A helicopter's rotor blade hangs on a single 14 mm bolt, which passes through its hollow aluminium spar 42 mm from the root end. There the spar's walls are only 1.95 mm thick above and below, with a 5 mm aluminium doubler bonded outside each; the hollow between them is 12.1 mm high and flat over a width of 25.5 mm, from 11.5 mm ahead of the bolt's axis to 14 behind it. At full speed the blade pulls outward with 22.5 kN, and something inside must help the walls to carry this into the bolt. Two blades make 40 pieces a year.

Without a filler, the bolt would bear on two thin walls and the doublers. A solid block in the hollow adds 12 mm of bearing length, for 25.9 mm in all, and the pressure falls to 22,500 / (25.9 x 14) = 62 MPa.

The block takes about 46% of the pull, or 10.4 kN, and passes it to the spar by glue. At 22 x 150 mm, its two broad faces give about 6,300 mm² of bond, which then works at 1.7 MPa. Beside the hole, 8 x 12 mm of metal remains; even the block's whole share is only 108 MPa there.

It is 6061, like the spar, so the two stretch with heat alike and the bond isn't strained.

The height of 12 mm leaves 0.05 mm for glue above and below, so the block is milled to size. The width keeps it on the hollow's flat part. The 14 mm hole is reamed together with the spar's, so that the bolt bears on both.

The part in CadQuery (millimetres):

```python
"""Root filler. Fills the spar round the blade bolt.

x runs outward along the blade from the rotor's axis; the block's inner end lies flush with the spar's root end, at ROOT_X.
"""

import cadquery as cq

ROOT_X = 195
BOLT_X = 237

FILLER = (22, 12, 150)

width, height, length = FILLER
result = (
    cq.Workplane("XY", origin=(ROOT_X, 0, 0))
    .box(length, width, height, centered=(False, True, True))
    .faces(">Z")
    .workplane(origin=(BOLT_X, 0, 0))
    .hole(14)
)
```
